This part joins a prosthetic foot's keel to its ankle shaft and passes the walking load to a sprung carrier. 200 a year, wet.

Datum: the ankle's axis, x forward, z up, mm. The part fills 38.2 across, between a washer and a gear. On the 15 shaft it turns in two bushes of 17 outside, with 1 thick flanges inward. The 20 wide carrier swings between them; its tongue hangs to z −55, from x −3 to 9. A generator of 16 diameter in the carrier passes across above the fork's hub, its middle 21 from the axis. Rubber blocks 20 wide go behind it (25.3 × 25 high) and before it (20 × 13), lightly squeezed, both standing at z −57.5. An 8 stop pin crosses at (−3, −19). The gear's M3 screw enters at (5, −12). The keel's seat passes z −70 at x 0 and falls 4° forward; two M8 bolts at 10 and 34 along it reach 13 in.

Toe-off gives 128 N m, proof 305 N m. At x −38 the shell leaves 30 of width.

Toe-off puts 128 / 0.044 = 2,900 N on the rear block, at every step. A light part under that load calls for 7075-T6, milled from block and anodised.

The shape is a fork between two posts on a common base. The slot is 22.2 mm wide: carrier, two bush flanges and 0.1 mm of play each side. That leaves tines of 8 mm. The shaft's reaction bends them at the base: 2,900 × 57.5 / 2,091 mm³ = 80 MPa. The rear root, which is in tension, gets an 8 mm radius.

The posts stand at x −28 and 28, which squeezes the blocks by 0.3 and 1 mm. The rear post is about 9 mm thick at its root and sees some 90 MPa before the fillet's notch effect, so this part needs a fatigue test. Its rear corners are bevelled to a width of 22 mm for the shell.

The bush bores have 1 mm chamfers inside the fork, which clear the flanges' radii.

The part in FreeCAD (millimetres):

```python
"""Foot bracket. X runs forward and Y up from the ankle's axis, so Y is the brief's z; Z runs across, from the washer's face at 0 to the gear's."""

import math
import FreeCAD as App
import Part
from FreeCAD import Vector

ANKLE_Z = 95
LEAD_IN = 0.3  # chamfer of bores that take a shaft or bush
PIN_GRIP = 0.02
CARRIER_W = 20
STOP_PIN_D = 8
STOP_PIN_AT = (-3, -19)
FORK_T = 8
BUSH_D = 17
BUSH_WALL = 1
END_PLAY = 0.1
HUB_R = 12.5
BRACKET_FILLET = 4.5
BUSH_LEAD_IN = 1
FORK_ROOT, FORK_WAIST, FORK_SLOT, FORK_SLOT_R, BAY_FLOOR = (-13, 15), (6, -26), 47, 8, -57.5
FORK_FILLET = 8  # the fork's rear root, which every toe-off pulls on
REAR_POST, FRONT_POST, POST_END, POST_BEVEL = (-28, -33), (28, -44), 22, 11  # inner upper corners; the rear one narrows to fit the heel
FORK_GAP = CARRIER_W + 2 * (BUSH_WALL + END_PLAY)
BRACKET_W = FORK_GAP + 2 * FORK_T
SECTOR_SCREW = (5, -12)
SEAT_Z = 25
SEAT_SLOPE = 4
SEAT_BACK = -38
SEAT_FRONT = 51
SEAT_T = 14
KEEL_BOLTS = (10, 34)
KEEL_TAP = 17


def polar(radius, angle):
    return radius * math.cos(math.radians(angle)), radius * math.sin(math.radians(angle))


def turned(point, angle):
    return polar(math.hypot(*point), math.degrees(math.atan2(point[1], point[0])) + angle)


def revolved(profile):
    """A solid turned about Z from (radius, z) corners."""
    points = [Vector(r, 0, z) for r, z in profile]
    face = Part.Face(Part.makePolygon(points + points[:1]))
    return face.revolve(Vector(0, 0, 0), Vector(0, 0, 1), 360)


def rounded_path(start, corners, end):
    """Edges from start to end by way of (corner, fillet radius) pairs."""
    points = [Vector(*p) for p in (start, *[corner for corner, _ in corners], end)]
    edges = []
    last = points[0]
    for i, (_, radius) in enumerate(corners, 1):
        corner = points[i]
        if radius == 0:
            edges.append(Part.LineSegment(last, corner).toShape())
            last = corner
            continue
        back = (points[i - 1] - corner).normalize()
        ahead = (points[i + 1] - corner).normalize()
        half = back.getAngle(ahead) / 2
        arc_start = corner + back * (radius / math.tan(half))
        arc_end = corner + ahead * (radius / math.tan(half))
        middle = corner + (back + ahead).normalize() * (radius / math.sin(half) - radius)
        edges.append(Part.LineSegment(last, arc_start).toShape())
        edges.append(Part.Arc(arc_start, middle, arc_end).toShape())
        last = arc_end
    edges.append(Part.LineSegment(last, points[-1]).toShape())
    return edges


def led_in(d, length, at=(0, 0)):
    """A through bore with a lead-in at each end, from z = 0 up."""
    bore = revolved([(0, 0), (d / 2 + LEAD_IN, 0), (d / 2, LEAD_IN), (d / 2, length - LEAD_IN), (d / 2 + LEAD_IN, length), (0, length)])
    return bore.translated(Vector(*at))


def on_seat(along, above=0.0):
    x, z = turned((along, above), -SEAT_SLOPE)
    return x, z + SEAT_Z - ANKLE_Z


def bracket_outline():
    """The fork between two bays, in which the bumpers lie against their posts, on a base for the keel."""
    post = on_seat(SEAT_BACK, (REAR_POST[1] - on_seat(SEAT_BACK)[1]) / math.cos(math.radians(SEAT_SLOPE)))
    bays = [(x, BAY_FLOOR) for x in (FRONT_POST[0], FORK_ROOT[1], FORK_ROOT[0], REAR_POST[0])]
    toe = [on_seat(SEAT_FRONT, SEAT_T), (FRONT_POST[0] + FORK_T, FRONT_POST[1]), FRONT_POST]
    corners = [
        (bays[2], FORK_FILLET),
        (bays[3], BRACKET_FILLET),
        (REAR_POST, 2),
        (post, 2),
        (on_seat(SEAT_BACK), 0),
        (on_seat(SEAT_FRONT), 2),
        *[(corner, 2) for corner in toe],
        (bays[0], BRACKET_FILLET),
        (bays[1], BRACKET_FILLET),
        (FORK_WAIST, 2 * HUB_R),
    ]
    edges = rounded_path(polar(HUB_R, 180), corners, polar(HUB_R, -20))
    edges.append(Part.Arc(Vector(*polar(HUB_R, -20)), Vector(0, HUB_R, 0), Vector(*polar(HUB_R, 180))).toShape())
    return Part.Face(Part.Wire(edges))


def post_bevels():
    """The rear corners of the bracket, seen from its seat."""
    return [[(SEAT_BACK, side * POST_END / 2), (SEAT_BACK + POST_BEVEL, side * BRACKET_W / 2)] for side in (-1, 1)]


seat = App.Placement(
    Vector(*on_seat(0), BRACKET_W / 2),
    App.Rotation(Vector(0, 0, 1), -SEAT_SLOPE) * App.Rotation(Vector(1, 0, 0), -90),
)

bracket = bracket_outline().extrude(Vector(0, 0, BRACKET_W))
bracket = bracket.cut(led_in(BUSH_D, BRACKET_W))
bracket = bracket.cut(led_in(STOP_PIN_D - PIN_GRIP, BRACKET_W, STOP_PIN_AT))

slot = Part.makeBox(FORK_SLOT, ANKLE_Z, FORK_GAP, Vector(-FORK_SLOT / 2, BAY_FLOOR, FORK_T))
slot = slot.makeFillet(FORK_SLOT_R, [e for e in slot.Edges if abs(e.Length - ANKLE_Z) < 0.01])
bracket = bracket.cut(slot).removeSplitter()

bush_edges = [
    e for e in bracket.Edges
    if isinstance(e.Curve, Part.Circle)
    and abs(e.Curve.Radius - BUSH_D / 2) < 0.01
    and 1 < e.CenterOfMass.z < BRACKET_W - 1
]
bracket = bracket.makeChamfer(BUSH_LEAD_IN, bush_edges)

for end, side in post_bevels():
    corners = [end, side, (end[0] - 1, side[1]), (end[0] - 1, end[1]), end]
    bevel = Part.Face(Part.makePolygon([Vector(*corner) for corner in corners])).extrude(Vector(0, 0, ANKLE_Z / 2))
    bracket = bracket.cut(bevel.transformed(seat.toMatrix()))

bracket = bracket.cut(Part.makeCylinder(3 / 2, FORK_T, Vector(*SECTOR_SCREW, BRACKET_W - FORK_T)))

for along in KEEL_BOLTS:
    bolt = Part.makeCylinder(8 / 2, KEEL_TAP, Vector(along, 0, 0))
    bracket = bracket.cut(bolt.transformed(seat.toMatrix()))

result = bracket.removeSplitter()
Part.show(result)
```
